A spring strut behind a prosthetic knee pushes the shin forward. This part hangs from the thigh and keeps the spring straight. Distances run down from its hinge pin.

- The pin is 4 mm thick and crosses a slot 7.6 mm wide in the thigh block.
- A collar of 316, 5.5 mm long and with a 5.97 mm bore, passes the spring's push to the part. Its upper face must be held 31 mm below the pin.
- A plastic guide carries the spring's lower end and slides on the part inside the spring. Its bore is 6.7 mm at the mouth and 6.1 mm at the foot. The guide pivots on a 5 mm shaft, 98 mm from the pin with the knee straight and 75.4 mm at the closest. Its mouth lies 38 mm from that shaft.
- The push is 76 to 185 N and never reverses.
- At full bend a steel edge comes to 3.2 mm from the part's axis, about 15 mm from the pin, on the side that faces rearward in the straight knee.
- Water and sand enter freely; 1,500 a year.

The guide decides the length. With the knee straight its mouth is 98 − 38 = 60 mm below the pin, so a rod that ends at 69 mm keeps 9 mm of guidance. At the closest its end stays 6.4 mm from the shaft's axis, clear of the 2.5 mm radius.

The stem is 6 mm thick where it grips in the collar, and 5.9 mm where it slides in the guide. At 6 mm all the way, the collar would have to be pressed along all 38 mm of the stem with 0.03 mm of grip; stainless steel on stainless steel can seize there, and it scores the length that the guide slides on. So the stem thins from 37 mm down, just below the collar's end at 36.5 mm, with a 1 mm taper that leads the collar on. The collar slips over the thin part with 0.07 mm of play and is pressed, greased, over the last 6 mm only. Above 31 mm the rod is 7 mm, and the shoulder there holds the collar against the spring. The 7 mm part also fills the slot with little side play.

The spring only pushes, so the pin bears on the lower side of its 4.03 mm hole. The top can therefore end 3.6 mm above the hole's centre.

A round 7 mm rod would hit the steel edge at full bend. A flat 0.6 mm deep, down to 17 mm, leaves 2.9 mm on that side and 0.3 mm of clearance. The rod is turned from 316, then the flat is milled and the hole reamed.

CAD program (CadQuery, mm):

```python
"""Guide rod. Its pin hole at the origin, along y; the rod points down."""

import cadquery as cq

EDGE = 0.4
LEAD_IN = 1
ROD_D, ROD_STEM_D, ROD_TOP, ROD_END, ROD_FLAT = 7, 6, 3.6, 69, (0.6, 17)  # lengths from the rod pin
ROD_SLIDE = (5.9, 37)  # below the collar the stem thins to this diameter, from here down, so that the collar slips over it
COLLAR = (31, 33.5)
ROD_PIN = (4, 35)
ROD_HOLE_D = ROD_PIN[0] + 0.03

r, stem, (depth, length) = ROD_D / 2, ROD_STEM_D / 2, ROD_FLAT
slide, slide_top = ROD_SLIDE[0] / 2, ROD_SLIDE[1]
rod = (
    cq.Workplane("XZ")
    .polyline([(0, ROD_TOP), (r - LEAD_IN, ROD_TOP), (r, ROD_TOP - LEAD_IN), (r, -COLLAR[0]), (stem, -COLLAR[0]),
               (stem, -slide_top), (slide, -slide_top - LEAD_IN), (slide, LEAD_IN - ROD_END), (slide - EDGE, -ROD_END), (0, -ROD_END)])
    .close()
    .revolve(360, (0, 0, 0), (0, 1, 0))
)
flat = cq.Workplane("XY").box(r, ROD_D, ROD_END, centered=(False, True, False)).translate((depth - 2 * r, 0, -length))
pin_hole = cq.Workplane("XZ").circle(ROD_HOLE_D / 2).extrude(ROD_D, both=True)

result = rod.cut(flat).cut(pin_hole)
```
